Three laser heads hang from this plate, which also carries a fixture's feet. In mm from underside, front edge and centreline:
- Platform bars, 4 wide, tops z19: outer flanks x±97 to y16, 30° inward to ±62, on to y184, open y85.1–118.1.
- Crossbar, y101.6: M2 x±28, 3 mm dowels x±45.
- M3 from above: walls (±101,6.5/44.5/82.5); blocks (±67,178.5), (±53,193/204).
- Front edge: M3 x±25.4/±76.8, z5; dowels x±93, z4.5. Tail edges x±58: dowels y198.5, z4.75.
- Heads (gold/blue/red), outward from spot: 4 mm pin (8.5,−7), 3 mm pin (−42.5,−7), M4 (−17/−23.5/−12,−7).
- Spots: 90 from (0,101.6) at 210°/330°/90°; blue (33.5,13.3), gold (33.5,99), facing 0°; red (33.5,190.5), gold (−33.5,190.5), facing 90°.
- Clamps: M3 pairs 22 apart at (±33,203.5), and 99 from (0,101.6), 56.5° either side of rear.
- Sight hole Ø12.7 (0,11.5).
- 0.7 kg; 50 N handling; 40 yearly.

Everything here is a matter of position, so I mill the plate from 6061-T6 with all hole sets and bars taken from one zero, then lap the bar tops.

A thickness of 9.5 mm lets the M4 heads sink 6 mm and still clamp on 3.5 mm; the M3 heads sink 5.5 mm and clamp on 4 mm. It also gives the edge threads and dowels enough metal.

Solid, the plate would weigh about 1.1 kg. Five windows take off 0.4 kg, placed clear of the bars and the holes of the seven head stations. Their inside corners are R5.5, for a stout cutter. With two pockets 4.5 mm deep and the holes, it comes to about 0.62 kg.

Each station has a 4.03 mm hole and a 3.03 mm slot, 0.5 mm longer than wide, so that two pins can't bind. A shallow 8 mm spot face marks each station. Behind the walls the outline follows a 106.5 mm radius to a 116 mm tail.

The model, in CadQuery:

```python
"""Sensor plate. z = 0 is the face that carries the supports, y = 0 the front edge."""

from math import radians, tan
import cadquery as cq

PITCH = {2: 0.4, 3: 0.5, 4: 0.7}
TAP_DRILL = {d: d - pitch for d, pitch in PITCH.items()}
CLEAR = {2: 2.4, 3: 3.4, 4: 4.5}
CBORE = {2: 4.4, 3: 6, 4: 8}
LONG_M3_DEPTHS = (9, 13)  # tapped and drilled; long where threads run out into windows
DOWEL_D = 3
DOWEL_DEPTH = 4.5
PRESS, SLIP = 0.01, 0.03  # reamers under and over size, for ISO 2338 m6 pins
REAM_STOCK, REAM_SHORT = 0.2, 0.5  # the drill before a reamer is so much smaller and deeper
SLOT_PLAY = 0.5  # supports, posts, truss and crossbars locate in a hole and a slot, so that their pins can't bind
WAFER_Y = 101.6  # wafer axis and crossbar, from the plates' front edge
RAIL_W, RAIL_H, RAIL_ANGLE, RAIL_R = 4, 9.5, 30, 5.5
RAIL_FRONT_X, RAIL_REAR_X = 97, 62  # outer flanks
RAIL_KNEE_Y, RAIL_GAP = 16, 33
CROSSBAR_SCREW_X = 28
CROSSBAR_DOWEL_X = 45
CROSSBAR_DOWEL_DEPTH = 4
M2_DEPTHS = (4.6, 5.3)
TAIL_X, TAIL_Y, TAIL_R, DEPTH = RAIL_REAR_X - RAIL_W, 184, 3.2, 208  # the plates' narrow end, between the rear posts
REF_T = 6.5
REF_HEIGHT = 181.04
REF_Z = RAIL_H + REF_T
HEIGHT = REF_Z + REF_HEIGHT
SIGHT_D, SIGHT_Y = 12.7, 11.5
SPOT_R = 90
SENSOR_X, SENSOR_T, SENSOR_CBORE_DEPTH, WINDOW_R = 106.5, 9.5, 5.5, 5.5
SENSOR_Z = HEIGHT - RAIL_H - SENSOR_T
FRONT_WINDOW = [(-79, 7), (-20, 7), (-20, 25.5), (52, 25.5), (52, 7), (79, 7),
                (79, 38.5), (29, 67.5), (29, 85), (-29, 85), (-29, 67.5), (-79, 38.5)]
REAR_WINDOWS = [[(-57, 111), (-7.5, 111), (-7.5, 200), (-19.5, 200), (-19.5, 138), (-57, 138)],
                [(12.5, 111), (52, 111), (52, 138), (32.5, 138), (32.5, 199.5), (12.5, 199.5)]]
WING_X, WING_R, WING_Y = 68.5, 94, (66, 80.5, 151)  # the curved windows outside the rails
RELIEF_DEPTH = 4.5
FRONT_RELIEF = [(-66.5, 60), (66.5, 60), (55.5, 79), (-55.5, 79)]
REAR_RELIEF = [(-18, 126), (23, 126), (23, 138), (-18, 138)]
SIDE_TOP_SCREWS = [(101, 6.5 + 38 * i) for i in range(3)]
TRUSS_TOP_SCREWS = [(25.4, 183), (76.8, 183)]
TRUSS_DOWELS = [(s * 93, 182.5) for s in (-1, 1)]  # both pressed in here; the truss has a slot for the left one, a hole for the right
BLOCK_SCREWS = [(67, 178.5), (53, 193), (53, 204)]
POST_DOWEL_Y = 198.5
PIN_X, PIN_Y, PIN_PITCH = -42.5, -7, 51
INNER_PIN_D = 3
OUTER_PIN_D = 4
KEY = {"gold": 25.5, "blue": 19, "red": 30.5}  # inner pin to screw: a support only fits its own stations
HEAD_ANGLE = {"gold": 210, "blue": 330, "red": 90}
BLADE_X, BLADE_FRONT_Y, BLADE_MIDDLE_Y, BLADE_REAR_Y = 33.5, 13.3, 99, 190.5  # spots over the robot's blade
MOUNT_CBORE_DEPTH, MARK_D, MARK_DEPTH = 6, 8, 0.5
CLAMP_PITCH = 22
CLAMP_X, CLAMP_Y, SPARE_CLAMP_R, SPARE_CLAMP_ANGLE = 33, 203.5, 99, 56.5


def place_at(x, y, angle=0):
    return cq.Location((x, y, 0), (0, 0, angle))


def point_in(place, x, y=0, z=0):
    return (place * cq.Location((x, y, z))).toTuple()[0]


STATION = {colour: place_at(0, WAFER_Y, angle) * place_at(SPOT_R, 0) for colour, angle in HEAD_ANGLE.items()}
STATIONS = [("gold", STATION["gold"], 39), ("blue", STATION["blue"], 9), ("red", STATION["red"], 15),  # colour, spot, inner pin to mark
            ("blue", place_at(BLADE_X, BLADE_FRONT_Y), 34), ("gold", place_at(BLADE_X, BLADE_MIDDLE_Y), 39),
            ("red", place_at(BLADE_X, BLADE_REAR_Y, 90), 15), ("gold", place_at(-BLADE_X, BLADE_REAR_Y, 90), 39)]
HOLE_SETS = [(colour, spot * place_at(PIN_X, PIN_Y), mark) for colour, spot, mark in STATIONS]
PIN_SLOTS = [place for _, place, _ in HOLE_SETS]
PIN_HOLES = [point_in(place, PIN_PITCH) for place in PIN_SLOTS]
MOUNT_HOLES = [point_in(place, KEY[colour]) for colour, place, _ in HOLE_SETS]
MARKS = [cq.Vector(*point_in(place, x, 0, SENSOR_T)) for _, place, x in HOLE_SETS]
MARKS[1] -= cq.Vector(0, 0, RELIEF_DEPTH)
CLAMPS = ([place_at(s * CLAMP_X, CLAMP_Y) for s in (1, -1)]
          + [place_at(0, WAFER_Y, s * SPARE_CLAMP_ANGLE) * place_at(0, SPARE_CLAMP_R) for s in (-1, 1)])
CLAMP_HOLES = [point_in(place, s * CLAMP_PITCH / 2) for place in CLAMPS for s in (-1, 1)]
CROSSBAR_SCREWS = [(s * CROSSBAR_SCREW_X, WAFER_Y) for s in (-1, 1)]
CROSSBAR_DOWELS = [(s * CROSSBAR_DOWEL_X, WAFER_Y) for s in (-1, 1)]
TOP = cq.Plane.named("XY", (0, 0, SENSOR_T))
FRONT = cq.Plane.named("XZ")
SENSOR_EDGE_THREADS = [(s * x, z - SENSOR_Z) for s in (-1, 1) for x, z in TRUSS_TOP_SCREWS]
SENSOR_EDGE_DOWELS = [(x, z - SENSOR_Z) for x, z in TRUSS_DOWELS]


def both(points):
    """The points and their mirror images in x."""
    return [(s * x, v) for s in (-1, 1) for x, v in points]


def holes(plane, points, d, depth):
    return cq.Workplane(plane).pushPoints(points).circle(d / 2).extrude(-depth)


def through_holes(points, d):
    return cq.Workplane("XY").pushPoints(points).circle(d / 2).extrude(SENSOR_T + RAIL_H)


def blind_holes(plane, points, d, depth, drill_d, drill_depth):
    """Tapped or reamed holes in a face, with the drilled hole beyond."""
    return holes(plane, points, d, depth).union(holes(plane, points, drill_d, drill_depth))


def tapped_holes(plane, points, depths, d=3):
    return blind_holes(plane, points, d, depths[0], TAP_DRILL[d], depths[1])


def dowel_seats(plane, points, depth, fit=-PRESS):
    return blind_holes(plane, points, DOWEL_D + fit, depth, DOWEL_D - REAM_STOCK, depth + REAM_SHORT)


def counterbored_holes(points, d, cbore_depth):
    """Screw holes from the top, with room for the heads cut out of the rails too."""
    heads = (cq.Workplane("XY", origin=(0, 0, SENSOR_T - cbore_depth))
             .pushPoints(points).circle(CBORE[d] / 2).extrude(SENSOR_T + RAIL_H))
    return through_holes(points, CLEAR[d]).union(heads)


def milled_polygon(points, depth):
    """An anticlockwise outline, rounded in the corners that a cutter inside it leaves round."""
    p = [cq.Vector(*q) for q in points]
    corners = [(round(b.x, 3), round(b.y, 3)) for a, b, c in zip(p[-1:] + p, p, p[1:] + p)
               if (b - a).cross(c - b).z > 0]
    return (cq.Workplane("XY").polyline(points).close().extrude(depth)
            .edges("|Z").filter(lambda e: (round(e.Center().x, 3), round(e.Center().y, 3)) in corners)
            .fillet(WINDOW_R))


def rail():
    """The front and rear rail of the right side."""
    bend_y = RAIL_KNEE_Y + (RAIL_FRONT_X - RAIL_REAR_X) / tan(radians(RAIL_ANGLE))
    mitre, end_y = RAIL_W * tan(radians(RAIL_ANGLE / 2)), WAFER_Y - RAIL_GAP / 2
    front = (
        cq.Workplane("XY")
        .polyline([(RAIL_FRONT_X, 0), (RAIL_FRONT_X, RAIL_KNEE_Y), (RAIL_REAR_X, bend_y), (RAIL_REAR_X, end_y), (TAIL_X, end_y),
                   (TAIL_X, bend_y - mitre), (RAIL_FRONT_X - RAIL_W, RAIL_KNEE_Y - mitre), (RAIL_FRONT_X - RAIL_W, 0)])
        .close()
        .extrude(SENSOR_T + RAIL_H)
        .edges("|Z").filter(lambda e: 1 < e.Center().y < end_y - 1)
        .fillet(RAIL_R)
    )
    rear = (
        cq.Workplane("XY")
        .box(RAIL_W, TAIL_Y - end_y - RAIL_GAP, SENSOR_T + RAIL_H, centered=False)
        .translate((TAIL_X, end_y + RAIL_GAP, 0))
    )
    return front.union(rear)


def half_plate():
    """The right half of the outline."""
    shoulder_x = (SENSOR_X ** 2 - (TAIL_Y - WAFER_Y) ** 2) ** 0.5
    return (
        cq.Workplane("XY")
        .moveTo(0, 0)
        .lineTo(SENSOR_X, 0)
        .lineTo(SENSOR_X, WAFER_Y)
        .radiusArc((shoulder_x, TAIL_Y), -SENSOR_X)
        .lineTo(TAIL_X + TAIL_R, TAIL_Y)
        .radiusArc((TAIL_X, TAIL_Y + TAIL_R), TAIL_R)
        .lineTo(TAIL_X, DEPTH)
        .lineTo(0, DEPTH)
        .close()
        .extrude(SENSOR_T)
    )


def wing_window():
    tip_y, heel_y, end_y = WING_Y
    end = ((WING_R ** 2 - (end_y - WAFER_Y) ** 2) ** 0.5, end_y)
    return (
        cq.Workplane("XY")
        .moveTo(*end)
        .lineTo(WING_X, end_y)
        .lineTo(WING_X, heel_y)
        .lineTo(WING_R, tip_y)
        .lineTo(WING_R, WAFER_Y)
        .radiusArc(end, -WING_R)
        .close()
        .extrude(SENSOR_T)
        .edges("|Z").filter(lambda e: abs(e.Center().y - WAFER_Y) > 1)
        .fillet(WINDOW_R)
    )


plate = half_plate().union(rail()).cut(wing_window()).mirror("YZ", union=True)
for points in [FRONT_WINDOW, *REAR_WINDOWS]:
    plate = plate.cut(milled_polygon(points, SENSOR_T))
for points in [FRONT_RELIEF, REAR_RELIEF]:
    plate = plate.cut(milled_polygon(points, RELIEF_DEPTH).translate((0, 0, SENSOR_T - RELIEF_DEPTH)))

plate = (
    plate
    .cut(through_holes([(0, SIGHT_Y)], SIGHT_D))
    .cut(through_holes(PIN_HOLES, OUTER_PIN_D + SLIP))
    .cut(cq.Workplane("XY").pushPoints(PIN_SLOTS)
         .slot2D(SLOT_PLAY + INNER_PIN_D + SLIP, INNER_PIN_D + SLIP).extrude(SENSOR_T))
    .cut(counterbored_holes(MOUNT_HOLES, 4, MOUNT_CBORE_DEPTH))
)
for mark in MARKS:
    plate = plate.cut(cq.Workplane("XY", origin=mark.toTuple()).circle(MARK_D / 2).extrude(-MARK_DEPTH))

plate = (
    plate
    .cut(counterbored_holes(both(SIDE_TOP_SCREWS + BLOCK_SCREWS), 3, SENSOR_CBORE_DEPTH))
    .cut(through_holes(CLAMP_HOLES, 3))
    .cut(tapped_holes(TOP, CROSSBAR_SCREWS, M2_DEPTHS, 2))
    .cut(dowel_seats(TOP, CROSSBAR_DOWELS, CROSSBAR_DOWEL_DEPTH))
    .cut(tapped_holes(FRONT, SENSOR_EDGE_THREADS, LONG_M3_DEPTHS))
    .cut(holes(FRONT, SENSOR_EDGE_DOWELS, DOWEL_D - PRESS, DOWEL_DEPTH))
)
for s in (-1, 1):
    side = cq.Plane.named("YZ", (s * TAIL_X, 0, 0))
    plate = plate.cut(holes(side, [(POST_DOWEL_Y, SENSOR_T / 2)], DOWEL_D - PRESS, s * DOWEL_DEPTH))

result = plate
```
